A small robot's right track gearbox hangs on this plate, which holds the motor and the inner ends of all shafts. One a year. Positions are (rearward, up) in mm from the output shaft's axis.

- Output bush: 6 mm body at (0, 0). Fixed gear pins of 2.5 mm at (18, 0) and (35.7, -3.1); gear centres must be true to the outer plate.
- Motor on the inner side at (32.0, 14.5): 10 mm pilot, two M2.5 screws 16 apart on a line 12° above level.
- Pillars to the outer plate, M3, at (11, 18.5), (50, 15.5) and (71, -9.5).
- Hull floor 19 below the axis. M3 screws come up through it at 4 and 28 rearward, 9 inward of the plate's inner face.
- The other gearbox's motor, 27.7 across, lies inward at (53.7, -4.4).
- Jammed output: 1.4 N m.

The brief asks for true gear centres, firm pins and a footing on the floor, all in one piece.

I use 1.5 mm galvanised steel, laser-cut and bent once. The gears fill the outer side, so the foot turns inward. It ends 35 mm behind the axis, 5 mm short of the other motor. Its two 4.2 mm holes take M3 clinch nuts, so the gearbox can be screwed from below with no spanner inside. They are drilled after bending, because a bend shifts them. With the output jammed, a screw holds roughly 1.4 N m / 24 mm = 58 N.

Laser-cut holes aren't good enough for the shafts. The 6 mm bush seat and the 2.47 mm pin seats are reamed with the outer plate bolted on, so both plates share the same centres. The pins then press in.

The motor's pilot has 0.1 mm of play and its screw holes are 2.9 mm.

The model, in CadQuery:

```python
"""Right gear plate. X points rearward, Y up and Z inward from the plate's outer face; the output shaft's axis is SPROCKET, at (-152, 44.5)."""

import math
import cadquery as cq

SHEET = 1.5  # thickness of the sheet
BEND_R = 1.5
CLEAR = {2: 2.2, 2.5: 2.9, 3: 3.4}  # clearance holes
CLINCH_HOLE = 4.2  # for M3 self-clinching nuts


def polar(radius, angle, centre=(0, 0)):
    return centre[0] + radius * math.cos(math.radians(angle)), centre[1] + radius * math.sin(math.radians(angle))


WALL = 2.5
FLOOR_Z = 23
INNER_Z = FLOOR_Z + WALL
SPROCKET = (-152, 44.5)
MODULE = 0.6
PINION_TEETH = 12
WHEEL_TEETH = 48
CENTRES = MODULE * (PINION_TEETH + WHEEL_TEETH) / 2
FIRST_DIP, MOTOR_ANGLE = -10, 102  # the motors lie crosswise, one behind the other; the right one's pinion passes the second wheel's tips by 0.9
SECOND_AXIS = polar(CENTRES, 0, SPROCKET)
FIRST_AXIS = polar(CENTRES, FIRST_DIP, SECOND_AXIS)
MOTOR_AXIS = polar(CENTRES, MOTOR_ANGLE, FIRST_AXIS)
PLATE_X = 22
GAP_X = PLATE_X + SHEET
GEAR_PIN = (2.5, 24)
PLATE_OUTLINE = [(-157, 29), (-76, 29), (-76, 48), (-97, 68), (-152, 68), (-164, 52), (-164, 37)]
PLATE_FOOT_Y, PLATE_FOOT_W, FOOT_SCREW_X, FOOT_SCREW_Y = (-155, -117), 15, 13, (-148, -124)
PILLARS = [(-141, 63), (-102, 60), (-81, 35)]
SMALL_BUSH = (4, 6)
MOTOR_PILOT = 10
MOTOR_HOLES = 16

MOTOR_SCREWS = [polar(MOTOR_HOLES / 2, MOTOR_ANGLE + turn, MOTOR_AXIS) for turn in (90, -90)]
PIN_SEAT = GEAR_PIN[0] - 0.03
INNER_PLATE_REAMED = [(SPROCKET, SMALL_BUSH[1]), (FIRST_AXIS, PIN_SEAT), (SECOND_AXIS, PIN_SEAT)]


def gear_plate(holes):
    bottom = PLATE_OUTLINE[0][1]
    plate = (
        cq.Workplane("XY")
        .polyline(PLATE_OUTLINE)
        .close()
        .extrude(SHEET)
        .edges("|Z")
        .filter(lambda e: e.Center().y > bottom + 1 or e.Center().x > PLATE_FOOT_Y[1])
        .fillet(3)
    )
    for at, diameter in holes + [(at, CLEAR[3]) for at in PILLARS]:
        plate = plate.cut(cq.Workplane("XY").moveTo(*at).circle(diameter / 2).extrude(SHEET))
    return plate


def bent_foot(top, sole, span, width):
    """The foot bent toward +Z, with the strip that joins it to the plate's lower edge."""
    outer_r = BEND_R + SHEET
    return (
        cq.Workplane("YZ", origin=(span[0], 0, 0))
        .moveTo(top, 0)
        .lineTo(sole + outer_r, 0)
        .tangentArcPoint((sole, outer_r), relative=False)
        .lineTo(sole, width)
        .lineTo(sole + SHEET, width)
        .lineTo(sole + SHEET, outer_r)
        .tangentArcPoint((sole + outer_r, SHEET), relative=False)
        .lineTo(top, SHEET)
        .close()
        .extrude(span[1] - span[0])
    )


web = gear_plate(INNER_PLATE_REAMED + [(MOTOR_AXIS, MOTOR_PILOT + 0.1)] + [(at, CLEAR[2.5]) for at in MOTOR_SCREWS])
foot = bent_foot(PLATE_OUTLINE[0][1], INNER_Z, PLATE_FOOT_Y, PLATE_FOOT_W)
seats = (
    cq.Workplane("XZ", origin=(0, INNER_Z + SHEET, 0))
    .pushPoints([(x, GAP_X - FOOT_SCREW_X) for x in FOOT_SCREW_Y])
    .circle(CLINCH_HOLE / 2)
    .extrude(SHEET)
)

result = web.union(foot).cut(seats)
```
